- One of the upright side plates of a belt conveyor that crosses above a pallet track.
- Datum: the track's centreline for y, the floor for z.
- Tiles slide over it with their undersides at 855 mm. Pallets pass below with their tops at 738 mm, within y = ±520 mm.
- Rails: 50 mm wide, centred at y = ±610 mm, tops at 657 mm. They carry the conveyor.
- Shafts: 30 mm, at z = 802 mm and y = -900 and 950 mm. Each bearing is 148 mm long, with two M14 bolts 117 mm apart along y.
- The bearing at 950 mm must move from 5 mm inward to 20 mm outward, to tension the belts.
- Four 40 mm square cross tubes meet the plate at z = 802 mm, y = -620, -215, 215 and 700 mm. All four run through it.
- Load: 1.2 kN, spread along the length.
- 12 a year.

Tiles above and pallets below leave a band 117 mm high. The plate fills 100 mm of it, from 752 to 852 mm. That is 14 mm above the pallets and 3 mm under the tiles.

Two legs reach down to the rails outside the pallet's path, tapering to 40 mm feet. Laser cutting from 8 mm S235 makes plate, legs and all openings in one step, so both bearings are in line as cut.

At y = 950 mm the shaft and bolt openings are slots with 25 mm of travel. The shaft's slot is 36 mm high for a 30 mm shaft, which leaves 3 mm below it. The bearing has 16 mm holes and the plate 15.5 mm slots for the M14 bolts, so the bearing can sink 1 + 0.75 = 1.75 mm. That leaves 1.25 mm free; in a 32 mm slot, with 1 mm below it, the shaft would rub on the plate. Square openings of 41 mm with 5 mm corners locate the cross tubes for welding. EN 10219 lets a 40 mm tube measure 40.5 mm, with corners sharper than 6 mm, and such a tube would not go into a 40.3 mm opening with 6 mm corners.

Strength does not decide the size. Even with the whole 1.2 kN between the legs, 1.2 kN x 1220 mm / 8 = 183 N m gives 15 MPa at a tube opening. The ends run 8 mm past the bearings.

The model, in build123d:

```python
"""Front plate."""

from functools import cache
from math import radians, sin, tan
from build123d import *

SIDES = (-1, 1)  # near, far
CLEAR = {5: 5.5, 6: 6.6, 8: 9, 10: 11, 12: 13.5, 14: 15.5, 16: 17.5}
BED_Y = 535
SHAFT_D = 40
FLANGED = {40: (175, 100, 144, 15, 36, 52, 53), 35: (161, 90, 130, 14, 34, 45, 47), 30: (148, 80, 117, 13, 31, 40, 44)}
HUB_GAP = 10.5
HUB_Y = BED_Y + FLANGED[SHAFT_D][5] + HUB_GAP
CRANK_T = 25
RAIL_Y = HUB_Y + CRANK_T / 2
RAIL_Z = 627
RAIL = (50, 30, 3)
PLATE_T = 8
CROSS_Z = 802
CROSS_H = 100
CROSS_HEAD_Y = -900
CROSS_TAIL_Y = 950
CROSS_END = (82, 102)
CROSS_TOP = CROSS_Z + CROSS_H / 2
CROSS_SHAFT_D = 30
END_STAY_Y = (-620, 700)
PUSH_Y = 215
STAY = 40
BELT_TAKE_UP = (-5, 20)


def outline(points):
    """A face through corners (x, y) or (x, y, radius)."""
    spots, corners = [Vector(p[0], p[1]) for p in points], []
    for i, p in enumerate(spots):
        r = points[i][2] if len(points[i]) > 2 else 0
        a, b = (spots[i - 1] - p).normalized(), (spots[(i + 1) % len(spots)] - p).normalized()
        half = radians(a.get_angle(b)) / 2
        corners.append((p + a * (r / tan(half)), p + (a + b).normalized() * (r / sin(half) - r), p + b * (r / tan(half))) if r else (p,))
    edges = []
    for here, after in zip(corners, corners[1:] + corners[:1]):
        edges += [Edge.make_three_point_arc(*here)] if len(here) > 1 else []
        edges += [Edge.make_line(here[-1], after[0])] if (here[-1] - after[0]).length > 1e-6 else []
    return Face(Wire(edges))


def cross_plate(top, stays):
    """A side plate of the cross conveyor on two legs; x is the brief's y, across the track, and y is its z, up from the floor."""
    low, foot, r, bolts = CROSS_Z - CROSS_H / 2, RAIL_Z + RAIL[1], CROSS_H / 2, FLANGED[30][2] / 2
    y0, y1 = CROSS_HEAD_Y - CROSS_END[0], CROSS_TAIL_Y + CROSS_END[1]
    slot_y, travel = CROSS_TAIL_Y + sum(BELT_TAKE_UP) / 2, BELT_TAKE_UP[1] - BELT_TAKE_UP[0]
    leg = [(RAIL_Y - 50, low, 10), (RAIL_Y - 20, foot), (RAIL_Y + 20, foot), (RAIL_Y + 90, low, 20)]
    with BuildPart() as p:
        with BuildSketch():
            add(outline([(y0, low, r), *[(-c[0], *c[1:]) for c in leg[::-1]], *leg, (y1, low, 20), *top, (y0, CROSS_TOP, r)]))
            with Locations((CROSS_HEAD_Y, CROSS_Z)):
                Circle(20, mode=Mode.SUBTRACT)
            with Locations(*[(CROSS_HEAD_Y + s * bolts, CROSS_Z) for s in SIDES]):
                Circle(CLEAR[14] / 2, mode=Mode.SUBTRACT)
            with Locations((slot_y, CROSS_Z)):  # slots to tension the belts
                SlotCenterToCenter(travel, CROSS_SHAFT_D + 6, mode=Mode.SUBTRACT)  # the bearing can sink 1.75 on its bolts
            with Locations(*[(slot_y + s * bolts, CROSS_Z) for s in SIDES]):
                SlotCenterToCenter(travel, CLEAR[14], mode=Mode.SUBTRACT)
            with Locations(*[(y, CROSS_Z) for y in stays]):
                RectangleRounded(STAY + 1, STAY + 1, 5, mode=Mode.SUBTRACT)  # a tube may be 0.5 over size
        extrude(amount=PLATE_T)
    return p.part


@cache
def make_front_plate():
    return cross_plate([(CROSS_TAIL_Y + CROSS_END[1], CROSS_TOP, 20)], (*END_STAY_Y, -PUSH_Y, PUSH_Y))


result = make_front_plate()
```
